Electrons spiral inside this live ring in a cold-cathode gauge, along a magnetic field that runs on its axis. The datum is its centre. It sits crosswise in an earthed chamber 15.5 mm wide along that axis and 27.6 mm the other way, with 6.5 mm corners, between cathode arms whose inner faces are 6.3 mm from the centre. At 3.3 kV it needs 1.3 mm clear all round. On top it is welded to a hollow stem with a 4.96 mm foot, 11.6 mm from the centre. A conductor's tongue, 1.25 mm thick and 2.3 mm wide, comes down through that stem and must set the ring square to the field, its thickness along the ring's axis. Opposite the stem, a 1.2 mm pin is welded in, pointing at the centre. The user takes the ring out and rubs it bright.

The ring should enclose as much gas as the chamber allows. At 24 mm outside and 6.5 mm wide, its edges clear the rounded corners by 1.39 mm, and its sides stand 3 mm from the cathode arms. I turn it from 304L tube, which is non-magnetic, welds well and stands being rubbed bright. The bore is 21.6 mm, so the wall is 1.2 mm.

A flat seat 5 mm across and 0.4 mm deep centres the stem's foot for welding. Through the 0.8 mm left under it goes a keyway, 1.3 x 3.2 mm, with its long side across the ring's axis. The tongue has 0.05 mm of play there, which lets the ring turn about 1.5° each way and still leaves 1.34 mm at the corners. Seat and keyway are milled in one set-up so that they agree. A 1.25 mm hole on the far side takes the pin.

The part in CadQuery (millimetres):

```python
"""Anode ring."""

import cadquery as cq

RING_D = 24
RING_BORE = 21.6
RING_W = 6.5
SEAT_D, SEAT_DEPTH = 5, 0.4  # takes the stem's foot
KEYWAY_W, KEYWAY_L = 1.3, 3.2  # takes the conductor's tongue, which keeps the ring square to the field
PIN_HOLE = 1.25

ring = (
    cq.Workplane("YZ")
    .circle(RING_D / 2)
    .circle(RING_BORE / 2)
    .extrude(RING_W / 2, both=True)
)

seat = (
    cq.Workplane("XY", origin=(0, 0, RING_D / 2))
    .circle(SEAT_D / 2)
    .extrude(-SEAT_DEPTH)
)
keyway = cq.Workplane("XY").slot2D(KEYWAY_L, KEYWAY_W, 90).extrude(RING_D)
pin_hole = cq.Workplane("XY").circle(PIN_HOLE / 2).extrude(-RING_D)

result = ring.cut(seat).cut(keyway).cut(pin_hole)
```
